- The fixed half of a grill lid's hinge. It must also stop the lid at 90° open.
- Datum: the hinge pin's axis, level, 11 mm behind the firebox's rear wall. The pin is 6 mm, 32 mm long, with a clip hole 3.2 mm from its end.
- The lid's half is a channel 21.8 mm wide that turns on the same pin. With the lid at 90° its flat back lies level, 11 mm below the axis, and starts 8 mm behind it.
- Two M5 screws, 27 and 53 mm below the axis, hold this part to the wall. Tube spacers, 8 mm across, surround them.
- The open lid puts about 3.9 N·m on each of the two hinges.
- Outdoors, warm.
- 40,000 a year.

A channel, open toward the wall, gives two ears for the pin and a back that can act as the stop. No extra piece is needed.

The channel is 26 mm wide in 1.5 mm sheet, so 23 mm inside: 0.6 mm clear on each side of the lid's half. Its back begins 11 mm below the pin, exactly where the lid's channel lies level at 90°. The two meet about 10 mm from the axis, so 3.9 N·m presses them together with 390 N. That puts some 360 N on the pin, or about 20 MPa of bearing stress in the two ears.

The ears are rounded to 7 mm radius about a 6.3 mm hole, which leaves play for paint. The sides reach 11 mm forward to bear on the wall, and the channel extends 66 mm down, past both screws.

It is DC01, pierced and blanked, then formed on a multi-slide, tumbled and painted.

CAD program (CadQuery, mm):

```python
"""Lower hinge, drawn upside down: +z points down from the pin's axis, which is the origin, and +x toward the wall."""

import cadquery as cq

M5 = 5.5
PIN_HOLE = 6.3
X = 230
HINGE_X = -241
HINGE_T = 1.5
HINGE_L = 66
HINGE_EAR = 8
HINGE_HALF = -X - HINGE_X
HINGE_W = (21.8, 26)
HINGE_SCREWS = (27, 53)


width = HINGE_W[1]
gap = HINGE_HALF

a, w, ear = HINGE_HALF, width / 2, HINGE_EAR

# Bent sheet, open towards +x. Inside radii are HINGE_T.
inside = (
    cq.Workplane("XY", origin=(HINGE_T, 0, -ear))
    .rect(2 * a, width - 2 * HINGE_T)
    .extrude(HINGE_L + ear)
    .edges("|Z and <X")
    .fillet(HINGE_T)
)
half = (
    cq.Workplane("XY", origin=(0, 0, -ear))
    .rect(2 * a, width)
    .extrude(HINGE_L + ear)
    .edges("|Z and <X")
    .fillet(2 * HINGE_T)
    .cut(inside)
)

outline = (
    cq.Workplane("XZ")
    .moveTo(ear - 1, 0)
    .lineTo(ear - 1, 5)
    .lineTo(a, 8)
    .lineTo(a, HINGE_L)
    .lineTo(1 - ear, HINGE_L - 4)
    .lineTo(-a, HINGE_L - 4)
    .lineTo(-a, gap)
    .lineTo(1 - ear, gap)
    .lineTo(1 - ear, 0)
    .threePointArc((0, 1 - ear), (ear - 1, 0))
    .close()
    .extrude(w, both=True)
)
half = half.intersect(outline)

pin = cq.Workplane("XZ").circle(PIN_HOLE / 2).extrude(width, both=True)
screws = (
    cq.Workplane("YZ")
    .pushPoints([(0, z) for z in HINGE_SCREWS])
    .circle(M5 / 2)
    .extrude(2 * a, both=True)
)

result = half.cut(pin).cut(screws)
```
